- Closes the rear of an electric rod cylinder over its encoder. It carries no thrust, but must keep out water from daily hosing.
- Datum: seam with the bearing block, and the axis; (right, up) seen from the rear.
- Block: 144 mm square, spigot 119.9 x 4 mm, M10 threads at (36, 59), (-59, 36), (-36, -59) and (59, -36), 5 mm dowel at (25, -60) standing out 8 mm. The block's own screws fill the corners.
- Inside: encoder 58 mm across to 38 mm, shaft collar 26 mm across to 46.5 mm, lead loops out to radius 57 mm as far as 29 mm, the thermal switch's plug out to radius 58 mm as far as 11 mm.
- Signal receptacle on top, 23 mm behind the seam and 36 left: four M3 screws on a 20 mm square, 16 mm lead liner.
- Membrane vent M32 x 1.5 in the rear face, reaching 9 mm in from its seat.
- Bay: at most 150 mm behind the seam.
- 250 a year.

At 250 a year a casting tool wouldn't pay, so the cover is milled from 6061-T6 plate in three set-ups.

The cavity is 120 mm across for the first 39 mm, which clears the lead loops and fits the block's spigot. It then narrows to 94 mm and ends at 52 mm, 5.5 mm beyond the shaft collar.

The narrowing makes room for the bolts. Since the corners are taken, each side has one open pocket, 29 mm wide and 14 mm deep. That leaves 5 mm of floor over the wide cavity and about 6 mm of wall beside the narrow one. The 10.5 mm bolt holes carry sealing washers.

The rear wall is 6 mm thick and tapped for the vent 24 mm below the axis, where the vent's inner end stays 2.5 mm clear of the collar. An O-ring groove, 1.5 mm deep, follows the seam outside all the bolts.

The part in CadQuery (millimetres):

```python
"""Rear cover."""

import cadquery as cq

FRAME = 144
CORNER_R = 3
HEAD_L = 56
HOUSING_L = 500
BLOCK_L = 66
COVER_L = 58
X_HOUSING = HEAD_L
X_BLOCK = X_HOUSING + HOUSING_L
X_COVER = X_BLOCK + BLOCK_L
SEAM = 0.4  # chamfer on both sides of each seam
PITCH = {3: 0.5, 4: 0.7, 6: 1, 8: 1.25, 10: 1.5}
GLAND_W, GLAND_DEEP = 2.65, 1.5  # groove for the seam's O-ring, 2 mm thick
BOLT_SQUARE = 115
SEALED_HOLE = 10.5  # close clearance, so that a sealing washer's lip is carried all round
BODY_SEAL_R = 11  # the seam's seal passes outside the bolts
DOWEL, DOWEL_L = 5, 16  # ISO 2338
DOWEL_FREE, DOWEL_DRILL = DOWEL + 0.1, DOWEL - 0.2
DOWEL_ROOM, REAM_STOP = DOWEL_L / 2 + 1, 1.5
COVER_DOWEL = (25, -60)
REAR_SPIGOT_D = 120
POCKET_W, POCKET_DEEP = 29, 14
POCKET_IN, POCKET_R = 27, 9
COVER_BOLT = (36, 59)
COVER_BOLTS = [COVER_BOLT, (-COVER_BOLT[1], COVER_BOLT[0]), (-COVER_BOLT[0], -COVER_BOLT[1]), (COVER_BOLT[1], -COVER_BOLT[0])]
CAVITY, CAVITY_END_D, CAVITY_END = 39, 94, 52
COVER_IN = [(REAR_SPIGOT_D + 2 * 0.8, 0), (REAR_SPIGOT_D, 0.8), (REAR_SPIGOT_D, CAVITY), (CAVITY_END_D, CAVITY), (CAVITY_END_D, CAVITY_END)]
MEMBRANE, MEMBRANE_POINT = 32, (0, -24)  # M32 x 1.5
X_FEEDBACK = 645
CONNECTOR_Y = 36
FLANGE_HOLES = 20
PORT_D, PORT_TAP = 15.5, 8


def turned(points):
    """A solid turned about Z, from its half section through points (diameter, z)."""
    return cq.Workplane("XZ").polyline([(d / 2, z) for d, z in points]).close().revolve(360, (0, 0), (0, 1))


def seam_groove(z):
    square = cq.Workplane("XY", origin=(0, 0, z)).rect(BOLT_SQUARE, BOLT_SQUARE)
    outer = square.offset2D(BODY_SEAL_R + GLAND_W / 2).extrude(GLAND_DEEP)
    inner = (
        cq.Workplane("XY", origin=(0, 0, z))
        .rect(BOLT_SQUARE, BOLT_SQUARE)
        .offset2D(BODY_SEAL_R - GLAND_W / 2)
        .extrude(GLAND_DEEP)
    )
    return outer.cut(inner)


def stepped_hole(d, deep, core, drilled):
    """From z = 0 down: the finished size, the rest of the drilled hole and the drill's point."""
    return turned([(0, 0), (d, 0), (d, -deep), (core, -deep), (core, -drilled), (0, -drilled - 0.18 * core)])


def blind(thread, tapped):
    return stepped_hole(thread, tapped, thread - PITCH[thread], tapped + 3 * PITCH[thread])


def port(z, u):
    """On top of a body section, with x toward the rear."""
    return cq.Workplane(cq.Plane(origin=(u, FRAME / 2, z), xDir=(0, 0, 1), normal=(0, 1, 0)))


FLANGE_SCREWS = [(u * FLANGE_HOLES / 2, v * FLANGE_HOLES / 2) for u, v in ((1, 1), (-1, 1), (-1, -1), (1, -1))]

screw_hole = blind(3, PORT_TAP).val()
free_hole = stepped_hole(DOWEL_FREE, DOWEL_ROOM, DOWEL_DRILL, DOWEL_ROOM + REAM_STOP)

cover = (
    cq.Workplane("XY")
    .box(FRAME, FRAME, COVER_L, centered=(True, True, False))
    .edges("|Z")
    .fillet(CORNER_R)
    .faces("<Z")
    .edges()
    .chamfer(SEAM)
    .cut(turned([(0, 0), *COVER_IN, (0, CAVITY_END)]))
    .cut(seam_groove(0))
)

# one bolt pocket in each side
pocket = (
    cq.Workplane("XY", origin=(COVER_BOLT[0], FRAME / 2, COVER_L - POCKET_DEEP))
    .box(POCKET_W, 2 * POCKET_IN, POCKET_DEEP, centered=(True, True, False))
    .edges("|Z")
    .fillet(POCKET_R)
)
for k in range(4):
    cover = cover.cut(pocket.rotate((0, 0, 0), (0, 0, 1), 90 * k))

rear = cq.Workplane("XY", origin=(0, 0, COVER_L))
cover = cover.copyWorkplane(rear).pushPoints(COVER_BOLTS).hole(SEALED_HOLE)
cover = cover.copyWorkplane(rear).pushPoints([MEMBRANE_POINT]).hole(MEMBRANE, COVER_L - CAVITY)  # tapped
cover = cover.cut(free_hole.rotate((0, 0, 0), (1, 0, 0), 180).translate((*COVER_DOWEL, 0)))

feedback = port(X_FEEDBACK - X_COVER, -CONNECTOR_Y)
cover = cover.copyWorkplane(feedback).pushPoints([(0, 0)]).hole(PORT_D, FRAME / 4)
cover = cover.copyWorkplane(feedback).pushPoints(FLANGE_SCREWS).cutEach(lambda loc: screw_hole.moved(loc), True)

result = cover
```
